This piece turns on the robot's base and carries the whole arm. Datum: turning axis A1 and base face; x forward, y left, z up, mm.

- A1 reducer below: seat z 360, spigot 400, eighteen M16 on 440; 12,000 Nm. Its gear, 282 across, reaches z 413. A 90 tube carrying cables ends at z 446; seal 110 × 12.
- A1 motor: (0, 165, 480), spigot 180, four M12 on 215.
- A2 reducer: axis x 350, z 675; seat y −100, spigot 345, 24 threads M12 on 370; 17,500 Nm. Same motor behind, y 62.
- Balance cylinder: pin 50 at x −440, z 630, from y −205; 46 kN at y −255.
- Two A2 buffers, M10, 45 high, y −175: 250 kN each. 220 from A2, they stop a nose of radius 57 at 88.5° and 225.5°.
- Cable box: four M6, 108 × 84, round x −330, z 612, y 30.
- Hoses and lines, all M8: bracket at x −385 and −335, z 546, y −132; mast at x 116, z 705 and 765, y 30; three clips at y 30, (x, z) = (−180, 500), (112, 612) and (−176, 666).
- Zeroing: A2 gauge at (560, −140, 752), one M6 between two 4 mm pins; a notch at (0, 290, 385) for the gauge on the base.
- Three M22 oil plugs.

Wet, dusty foundry. 400 yearly.

Two reducers, two motors and a cylinder meet here at right angles, with cables rising through the middle. A hollow casting joins them in one piece. I choose ductile iron because the buffer lugs must yield rather than crack under 250 kN.

It is sand cast on its side. Three cores form the body, the A2 gear room and the back of the cylinder's boss. Side walls are about 15 mm, with 2 degrees of draft and 3 mm of stock on machined faces. The foot's face lies along the draw and is modelled without draft: on the pattern its stock must fall from 11 mm at the parting to 3 mm at the ends, 240 mm away.

The A2 housing is 424 mm across round the 345 mm bore, which leaves room for the screws on 370. They pass from the rear into the reducer's threads.

Each buffer lug is 44 mm thick, with ribs behind it and under the buffer. The cylinder pin sits 80 mm deep in a 126 mm boss. 46 kN at 90 mm from the middle of that seat presses its mouth with about 90 MPa.

The cable box stands on four small bosses.

Water splashes in through the open cable window. Without a drain it would stand about 40 mm deep in front of the cable tube and 20 mm behind it, then spill onto the tube's seal. Two 10 mm holes straight down through the floor, at x 250 and x −250, y −20, let it out; only a few millimetres stay behind the tube. The holes come out almost 6 mm outside the foot's 480 mm rim, so they clear the A1 reducer.

The model, in FreeCAD:

```python
"""Column."""

import math
import FreeCAD as App
import Part
from FreeCAD import Vector

SHOULDER = (350, 675)  # A2 from A1 and from the base face
DRAFT, STOCK = 2, 3  # degrees; machining stock on castings
SQUEEZED = 1.6
CRUSH = 2.7
LEAD = 0.5
PITCH = {6: 1, 8: 1.25, 10: 1.5, 12: 1.75, 16: 2, 22: 1.5}
CLEAR = {12: 13.5}
BEARINGS = {"SL045010": (50, 80, 40)}


class R1:
    """A1 reducer."""
    flange, body = 480, 400
    rim, bolts = (45, 125), (18, 440, 16)


class R2:
    """A2 reducer."""
    flange, body, length = 395, 345, 150
    rim, bolts = (20, 60), (24, 370, 12)


class MAIN:
    """Main motor."""
    side, pilot, circle, screw = 192, 180, 215, 12


SPIGOT = 3.5
MOTOR_RECESS = SPIGOT + SQUEEZED
INPUT_SEAL = (45, 62, 8)
A1_FACE = 235
TOWER_TOP = 345
STOP_COVER = 8
TUBE = 90
A1_MODULE = 3
A1_TEETH = (18, 92)
TUBE_SEAL, GEAR_ROOF = (90, 110, 12), 424


class BUFFER:
    d, height, thread, stud = 50, 45, 10, 20


class A2_STOP:
    centre, radius = SHOULDER, 220
    angles = ((88.5, -1), (225.5, 1))  # where the link's round nose meets each buffer, and the way it moves
    nose, level, pad, buffer = 57, -175, 44, BUFFER


A2_RIBS = [([(-29, -12, 6), (-28, 4, 14), (-85, 48, 9)], 15), ([(-25, -14, 11), (1, -110, 9)], -28)]  # behind each A2 lug and under its buffer: outline, top from the buffer's axis
ZERO_POSE = {"A1": 90}
GAUGE_FOOT, GAUGE_HEIGHT = (32, 16, 8), 32
GAUGE_PIN, GAUGE_PINS = (4, 12), [(-10, 0), (10, 0)]  # a round and a diamond pin locate each holder, and an M6 between them holds it down
GAUGE_REACH = 12
NOTCH = (8, 1.5)
A1_NOTCH, A2_NOTCH, A2_GAUGE = 290, 196, (20, -140)
COLUMN_FOOT, A1_MOTOR_SEAT = A1_FACE + R1.rim[1], 480
A1_MOTOR = (0, A1_MODULE * sum(A1_TEETH) / 2)
COLUMN_ROWS = [(-455, 572, 690, -105, 18, 0.7), (-350, 492, 690, -122, 20, 0.8), (-240, 415, 692, -140, 20, 0.8), (-120, 385, 706, -150, 20, 0.8),
               (0, 380, 742, -150, 20, 0.8), (120, 384, 812, -135, 20, 0.8), (235, 402, 846, -97, 20, 0.8), (345, 442, 850, -90, 20, 0.8), (450, 500, 820, -80, 18, 0.8)]
COLUMN_ROOM = [(-360, 530, 672, -100, 5, 0.7), (-240, 462, 676, -124, 5, 0.8), (-120, 478, 690, -135, 5, 0.8), (0, 482, 725, -135, 5, 0.7), (130, 466, 795, -114, 5, 0.7),
               (235, 438, 826, -80, 5, 0.7), (270, 440, 830, -76, 5, 0.7)]
A2_FACE, A2_BACK, A2_MOTOR_SEAT, A2_HOUSING = -160, 45, 62, 424
A2_SEAT = A2_FACE + R2.rim[1]
PIVOT = (-440, 630)
PIVOT_FACE = -205
PIVOT_DEPTH = 80
COLUMN_BOX, COLUMN_PADS = (-330, 612), 30
COLUMN_HOSE, COLUMN_HOSE_FACE = [(-385, 546), (-335, 546)], -132
MAST_SCREWS = [(116, 705), (116, 765)]
ANCHOR_SCREWS = [(-180, 500), (112, 612), (-176, 666)]  # clips for the lines from A1
A1_OIL, A2_OIL = (-45, 405), [(350, 530), (350, 820)]
WEEP, WEEPS_AT = 10, [(250, -20), (-250, -20)]  # the hollow body's drains, just outside the foot's rim
BOX_FEET = [(x, y) for x in (-54, 54) for y in (-42, 42)]


def polar(radius, angle, centre=(0, 0)):
    return centre[0] + radius * math.cos(math.radians(angle)), centre[1] + radius * math.sin(math.radians(angle))


def ring(pattern, centre=(0, 0), phase=0.5):
    """Points of a bolt circle (count, circle, ...), the first one phase of a step from the first axis."""
    count, circle = pattern[:2]
    return [polar(circle / 2, 360 * (k + phase) / count, centre) for k in range(count)]


def shift(x, y, z=0):
    return App.Placement(Vector(x, y, z), App.Rotation())


def turn(angle, axis=Vector(0, 0, 1)):
    return App.Placement(Vector(), App.Rotation(axis, angle))


def spot(way, level, at=(0, 0)):
    """A place on the face that looks along way; at holds the other two coordinates."""
    axis, origin, normal = "XYZ".index(way[1]), list(at), [0, 0, 0]
    origin[axis:axis] = [level]
    normal[axis] = 1 if way[0] == "+" else -1
    x_dir, z_dir = Vector(0, 1, 0) if axis == 0 else Vector(1, 0, 0), Vector(*normal)
    return App.Placement(Vector(*origin), App.Rotation(x_dir, z_dir.cross(x_dir), z_dir, "ZXY"))


def spots(way, level, points=((0, 0),)):
    return [spot(way, level, at) for at in points]


def placed(solid, places):
    return [solid.transformed(at.toMatrix()) for at in places]


def lean(height):
    return abs(height) * math.tan(math.radians(DRAFT))


def outline(points):
    """A face in the XZ plane through (r, z) or (r, z, corner radius)."""
    corners = [Vector(p[0], 0, p[1]) for p in points]
    stops = []
    for k, point in enumerate(points):
        corner = corners[k]
        if len(point) == 2:
            stops.append([corner])
            continue
        radius = point[2]
        before = (corners[k - 1] - corner).normalize()
        after = (corners[(k + 1) % len(corners)] - corner).normalize()
        half = before.getAngle(after) / 2
        inward = (before + after).normalize()
        reach = radius / math.tan(half)
        stops.append([corner + before * reach, corner + inward * (radius / math.sin(half) - radius), corner + after * reach])
    edges = []
    for k, stop in enumerate(stops):
        edges.append(Part.LineSegment(stops[k - 1][-1], stop[0]).toShape())
        if len(stop) == 3:
            edges.append(Part.Arc(*stop).toShape())
    return Part.Face(Part.Wire(edges))


def tangents(circles):
    """For each circle (x, y, r), anticlockwise: the angles at which a belt round them all arrives and leaves."""
    leave = [math.degrees(math.atan2(b[1] - a[1], b[0] - a[0]) - math.acos((a[2] - b[2]) / math.dist(a[:2], b[:2])))
             for a, b in zip(circles, circles[1:] + circles[:1])]
    return [(leave[k - 1], leave[k - 1] + (leave[k] - leave[k - 1]) % 360) for k in range(len(circles))]


def belt(circles):
    """The wire of a belt round the circles."""
    arcs = [[Vector(*polar(c[2], t, c), 0) for t in (a, (a + b) / 2, b)] for c, (a, b) in zip(circles, tangents(circles))]
    edges = []
    for k, arc in enumerate(arcs):
        edges.append(Part.LineSegment(arcs[k - 1][2], arc[0]).toShape())
        edges.append(Part.Arc(*arc).toShape())
    return Part.Wire(edges)


def oblong(length, width, radius, centre=(0, 0)):
    """The corner circles of a rounded rectangle."""
    return [(centre[0] + i * (length / 2 - radius), centre[1] + j * (width / 2 - radius), radius) for i, j in ((1, 1), (-1, 1), (-1, -1), (1, -1))]


def grown(circles, by):
    return [(x, y, r + by) for x, y, r in circles]


def handed(circles, way):
    """Mirrored about x if way is -1."""
    return [(x, way * y, r) for x, y, r in circles[::way]]


def section(parting, place, low, high, near, far, full):
    """A casting's section: round at fullness 0, nearly square at 1, drafted both ways from the parting."""
    middle, half, edges = (low + high) / 2, (high - low) / 2, []
    side, corner = 0.414 + 0.5 * full, 0.776 + 0.224 * full
    quarter = [(1, 0), (1, side), (corner, corner), (side, 1), (0, 1)]
    for hand, crown, way in ((1, near, 1), (-1, near, -1), (-1, far, 1), (1, far, -1)):
        rise = crown - parting
        curve = Part.BezierCurve()
        curve.setPoles([Vector(place, parting + v * rise, middle + hand * u * (half - lean(v * rise))) for u, v in quarter[::way]])
        edges.append(curve.toShape())
    return Part.Wire(edges)


def spun(points, places):
    """A profile (r, z) revolved about the z of each place."""
    return placed(outline(points).revolve(Vector(0, 0, 0), Vector(0, 0, 1), 360), places)


def raised(circles, at, height, taper=0):
    """A belt round the circles, raised from at and drawn in by the taper."""
    if taper:
        top = belt(grown(circles, -height * math.tan(math.radians(taper))))
        top.translate(Vector(0, 0, height))
        solid = Part.makeLoft([belt(circles), top], True, True)
    else:
        solid = Part.Face(belt(circles)).extrude(Vector(0, 0, height))
    return solid.transformed(at.toMatrix())


def rounds(places, d, low, high):
    return placed(Part.makeCylinder(d / 2, high - low, Vector(0, 0, low)), places)


def lofted(parting, rows):
    return Part.makeLoft([section(parting, *row) for row in rows], True, False, False, 8)


def bosses(places, d, height, edge=2, stock=STOCK):
    """Drafted bosses that reach down by height from their faces, with stock on top."""
    return spun([(0, -height), (d / 2 + lean(height + stock), -height), (d / 2, stock, edge), (0, stock)], places)


def faced(places, d, stock=STOCK):
    """Takes the stock off a round face."""
    return rounds(places, d, 0, stock + 1)


def bored(places, d, depth, lead=LEAD):
    return spun([(0, 0), (d / 2 + lead, 0), (d / 2, -lead), (d / 2, -depth), (0, -depth)], places)


def drilled(places, d, depth):
    return spun([(0, 0), (d / 2, 0), (d / 2, -depth), (0, -depth - 0.3 * d)], places)


def reamed(places, d, depth):
    return spun([(0, 0), (d / 2, 0), (d / 2, -depth - 1), (0, -depth - 1 - 0.3 * d)], places)


def tapped(places, size, depth):
    pitch = PITCH[size]
    core, floor = (size - pitch) / 2, depth + 2 * pitch
    return spun([(0, 0), (size / 2, 0), (size / 2, -depth), (core, -depth), (core, -floor), (0, -floor - 0.6 * core)], places)


def pocketed(places, circles, depth):
    return [raised(circles, at * shift(0, 0, -depth), depth) for at in places]


def on(face, points):
    return [face * shift(x, y) for x, y in points]


def motor_seats(m, places):
    screws = [at for place in places for at in on(place, ring((4, m.circle)))]
    return bored(places, m.pilot, MOTOR_RECESS) + tapped(screws, m.screw, 18)


def buffer_seats(stop):
    """On the lugs' drafted faces."""
    return [spot("-Y", stop.level, stop.centre) * turn(angle) * shift(stop.radius, way * (stop.nose + stop.buffer.height)) * turn(way * (90 - DRAFT), Vector(1, 0, 0))
            for angle, way in stop.angles]


def lug_places(stop):
    return [turn(angle) * shift(stop.radius, way * (stop.nose + stop.buffer.height + stop.pad / 2)) for angle, way in stop.angles]


def buffer_lugs(stop):
    """Each is rounded off at its outer heel."""
    lugs = []
    for at, (_, way) in zip(lug_places(stop), stop.angles):
        corners, heel = oblong(stop.buffer.d + 12, stop.pad, 6), 0 if way > 0 else 3
        corners[heel] = oblong(stop.buffer.d + 12, stop.pad, stop.pad - 20)[heel]
        lugs.append(raised(grown(corners, lean(stop.level)), spot("-Y", 0, stop.centre) * at, stop.buffer.d / 2 - stop.level, DRAFT))
    return lugs


def buffer_ribs(stop, ribs):
    return [raised(grown(handed(circles, way), lean(stop.level)), spot("-Y", 0, stop.centre) * at, top - stop.level, DRAFT)
            for at, (_, way) in zip(lug_places(stop), stop.angles) for circles, top in ribs]


def gauge_seat(axis):
    nose = GAUGE_REACH / 2
    return (pocketed([GAUGE_SEATS[axis] * shift(nose / 2, 0, 4)], oblong(GAUGE_FOOT[0] + 12 + nose, GAUGE_FOOT[1] + 24, 11), 4)
            + tapped([GAUGE_SEATS[axis]], 6, 10)
            + reamed(on(GAUGE_SEATS[axis], GAUGE_PINS), GAUGE_PIN[0], GAUGE_PIN[1] / 2))


def notch(axis):
    """A drill's cone: the axis is at its zeroing angle where the pin goes in deepest."""
    return drilled([NOTCHES[axis] * shift(0, 0, 1)], NOTCH[0], NOTCH[1] + 1)


A2_BUFFERS = buffer_seats(A2_STOP)
COLUMN_BOX_SEAT = spot("+Y", COLUMN_PADS, COLUMN_BOX)
GAUGE_BACK = GAUGE_FOOT[0] / 2 + GAUGE_REACH
GAUGE_SEATS = {"A1": spot("+Z", TOWER_TOP + STOP_COVER, (-A1_NOTCH - GAUGE_BACK, 0)),
               "A2": spot("-Y", A2_GAUGE[1], polar(A2_NOTCH + GAUGE_BACK, A2_GAUGE[0], SHOULDER)) * turn(A2_GAUGE[0] + 180)}
CARTRIDGE_SEAT = spot("-X", GAUGE_FOOT[0] / 2, (0, GAUGE_HEIGHT))  # seen from the foot of its holder
NOTCHES = {"A1": turn(-ZERO_POSE["A1"]) * GAUGE_SEATS["A1"] * CARTRIDGE_SEAT * shift(0, 0, -GAUGE_REACH)}
OIL_PLUGS = {"column": [spot("+Y", A1_MOTOR[1] + 100, A1_OIL), *spots("+Y", A2_BACK, A2_OIL)]}


def column_cores():
    """The hollows: body with cable window and A1 gear chamber, A2 gear chamber, back of the pivot boss."""
    body = lofted(-20, COLUMN_ROOM)
    body = body.cut(rounds(spots("-Y", 0, [SHOULDER]), R2.flange + 10, -20, -A2_FACE))
    for tools in (
        [raised(oblong(126, 46, 12, (0, 44 - A1_MOTOR_SEAT)), spot("+Y", A1_MOTOR[1] - 60), 136)],
        [raised(oblong(210, 170, 40, (-50, 575)), spot("-Y", 50), 100)],
        rounds(spots("+Y", 0, [COLUMN_BOX]), 84, -40, 50),
        spun([(0, COLUMN_FOOT - 10), (R1.body / 2 - STOCK, COLUMN_FOOT - 10), (R1.body / 2 - STOCK, GEAR_ROOF + 6, 6), (120, GEAR_ROOF + 22, 20),
              (80, GEAR_ROOF + 24, 8), (68, GEAR_ROOF - STOCK), (TUBE / 2 + 4, GEAR_ROOF - STOCK), (TUBE / 2 + 4, 540, 20), (0, 540)], [App.Placement()]),
    ):
        body = body.fuse(tools)
    floor, radius = A2_FACE + R2.length + 5, R2.body / 2 - STOCK
    shoulder = spun([(0, A2_SEAT - 10), (radius, A2_SEAT - 10), (radius, floor + 18, 12), (60, floor + 30, 10), (INPUT_SEAL[1] / 2 - 5, floor + 30),
                     (INPUT_SEAL[1] / 2 - 5, A2_MOTOR_SEAT + 10), (0, A2_MOTOR_SEAT + 10)], spots("+Y", 0, [SHOULDER]))
    pivot = spun([(0, PIVOT_FACE + PIVOT_DEPTH + 42), (44, PIVOT_FACE + PIVOT_DEPTH + 42, 8), (48, 30), (0, 30)], spots("+Y", 0, [PIVOT]))
    return [body] + shoulder + pivot


def column_body():
    drum = R1.flange / 2
    body = lofted(0, COLUMN_ROWS)
    for tools in (
        spun([(0, COLUMN_FOOT - STOCK), (drum, COLUMN_FOOT - STOCK), (drum, 436, 30), (120, 462, 100), (0, 468)], [App.Placement()]),
        bosses(spots("-Y", A2_SEAT, [SHOULDER]), A2_HOUSING, -A2_SEAT, 8),
        bosses(spots("+Y", A2_BACK, [SHOULDER]), A2_HOUSING + 2 * lean(A2_SEAT + A2_BACK), A2_BACK, 12),
        bosses(spots("+Y", A2_MOTOR_SEAT, [SHOULDER]), 250, 25, 4),
        bosses(spots("-Y", PIVOT_FACE, [PIVOT]), 126, -PIVOT_FACE, 10),
        bosses(spots("+Y", 22, [PIVOT]), 126 + 2 * lean(PIVOT_FACE + 22), 22, 12),
        [raised(oblong(216, 124, 14, (0, 50 - A1_MOTOR_SEAT)), spot("+Y", 0), A1_MOTOR[1] + 102, DRAFT)],
    ):
        body = body.fuse(tools)
    body = body.cut(spun([(0, STOCK), (19, STOCK, 6), (19 + lean(90), 90), (0, 90)], spots("-Y", PIVOT_FACE + PIVOT_DEPTH, [PIVOT])))
    for lug in buffer_lugs(A2_STOP) + buffer_ribs(A2_STOP, A2_RIBS):
        body = body.fuse(lug)
    height = STOCK - A2_GAUGE[1]
    for tools in (
        [raised(grown(oblong(GAUGE_FOOT[0] + 2, GAUGE_FOOT[1] + 4, 4), lean(height)), GAUGE_SEATS["A2"] * shift(0, 0, A2_GAUGE[1]), height, DRAFT)],
        bosses([NOTCHES["A1"]], 40, 60),
        bosses(spots("-Y", COLUMN_HOSE_FACE, COLUMN_HOSE), 28, -COLUMN_HOSE_FACE - 10),
        bosses(on(COLUMN_BOX_SEAT, BOX_FEET) + spots("+Y", COLUMN_PADS, MAST_SCREWS + ANCHOR_SCREWS), 26, COLUMN_PADS - 6),
    ):
        body = body.fuse(tools)
    return body


foot, seat, back = spots("-Z", COLUMN_FOOT), spots("-Y", A2_SEAT, [SHOULDER]), spots("+Y", A2_MOTOR_SEAT, [SHOULDER])
motor, pivot = spots("+Z", A1_MOTOR_SEAT, [A1_MOTOR]), spots("-Y", PIVOT_FACE, [PIVOT])
bolts = spots("+Y", A2_BACK, ring(R2.bolts, SHOULDER))
brackets = spots("-Y", COLUMN_HOSE_FACE, COLUMN_HOSE) + spots("+Y", COLUMN_PADS, MAST_SCREWS + ANCHOR_SCREWS)
column = column_body().cut(column_cores())
for tools in (
    faced(foot, R1.flange + 10),
    bored(foot, R1.body, 10, CRUSH),
    tapped(spots("-Z", COLUMN_FOOT, ring(R1.bolts)), 16, 34),
    faced(spots("-Z", GEAR_ROOF), 146),
    bored(spots("-Z", GEAR_ROOF), *TUBE_SEAL[1:]),
    pocketed([motor[0] * shift(0, 0, 14)], oblong(240, MAIN.side + 24, 12, (0, 8)), 14),
    faced(back, 260),
    motor_seats(MAIN, motor + back),
    bored([motor[0] * shift(0, 0, -MOTOR_RECESS)], 64, A1_MOTOR_SEAT - GEAR_ROOF + 8),
    bored([back[0] * shift(0, 0, -MOTOR_RECESS)], INPUT_SEAL[1], 20),
    faced(seat, A2_HOUSING - 14, 36),
    bored(seat, R2.body, 74, CRUSH),
    faced(bolts, 22),
    drilled(bolts, CLEAR[12], A2_BACK - A2_SEAT + 1),
    faced(pivot, 136),
    bored(pivot, BEARINGS["SL045010"][0], PIVOT_DEPTH + 2),
    tapped([pivot[0] * shift(0, 0, -PIVOT_DEPTH - 2)], 16, 24),
    tapped(A2_BUFFERS, BUFFER.thread, BUFFER.stud + 3),
    gauge_seat("A2"),
    faced([NOTCHES["A1"]], 46, 2 * STOCK),
    notch("A1"),
    faced(brackets + on(COLUMN_BOX_SEAT, BOX_FEET) + OIL_PLUGS["column"], 36),
    tapped(brackets, 8, 15),
    tapped(on(COLUMN_BOX_SEAT, BOX_FEET), 6, 13),
    tapped(OIL_PLUGS["column"], 22, 15),
    drilled(OIL_PLUGS["column"], 12, 78),
    drilled(spots("-Z", COLUMN_FOOT, WEEPS_AT), WEEP, 120),  # from below, through the floor
):
    column = column.cut(tools)

result = column.removeSplitter()
Part.show(result)
```
